This plate closes the top of a gripper's body over the moving cam and keeps coarse dirt out; it carries no working load. It lies in a round seat, 29.1 mm across and 1.5 mm deep, and nothing may stand above the body's face. Three jaw necks, 8 mm wide, pass through it at 90, 210 and 330 degrees; their inner ends move between 8 and 12 mm from the axis. M2 threads wait midway between the jaws, 11 mm from the axis, and the cam rises to 0.3 mm below the seat. The room is damp at times. Yearly need: 2,000.

With no load to carry, the plate only has to stay flat and clean. Stainless sheet of 1.5 mm fills the seat's depth and needs no coating. It is laser-cut, then drilled and countersunk in a jig.

The disc is 28.6 mm across, 0.25 mm clear of the seat all round. Three notches, 9 mm wide, start 7.5 mm from the axis, so each closed jaw has 0.5 mm at its sides and its end. Between them stay three lands for the screws.

The countersinks are 4.4 mm across over 2.4 mm holes. They go 1 mm deep and leave 0.5 mm of straight hole, so the M2 heads sit flush.

The model, in CadQuery:

```python
"""End plate."""

import cadquery as cq

THREADS = {2: (0.4, 1.6, 2.4), 4: (0.7, 3.3, 4.5), 5: (0.8, 4.2, 5.5)}
JAW_ANGLES = (90, 330, 210)  # back, right, left
LAND_ANGLES = (30, 150, 270)  # midway between the jaws
COVER_D = 28.6
COVER_T, COVER_PLAY, COVER_NOTCH_R = 1.5, 0.5, 0.5  # sunk flush, and notched for the jaws
COVER_SCREW_R = 11
COVER_SINK_D = 4.4
JAW_INNER = 8
JAW_OUTER = 28
NECK_W = 8
JAW_L = JAW_OUTER - JAW_INNER

notch = (
    cq.Workplane("XY")
    .box(JAW_L, NECK_W + 2 * COVER_PLAY, COVER_T, centered=(False, True, False))
    .edges("|Z")
    .fillet(COVER_NOTCH_R)
    .translate((JAW_INNER - COVER_PLAY, 0, 0))
)

plate = cq.Workplane("XY").circle(COVER_D / 2).extrude(COVER_T)
for angle in JAW_ANGLES:
    plate = plate.cut(notch.rotate((0, 0, 0), (0, 0, 1), angle))

plate = (
    plate.faces(">Z")
    .workplane(origin=(0, 0, COVER_T))
    .polarArray(COVER_SCREW_R, LAND_ANGLES[0], 360, len(LAND_ANGLES))
    .cskHole(THREADS[2][2], COVER_SINK_D, 90)
)

result = plate
```
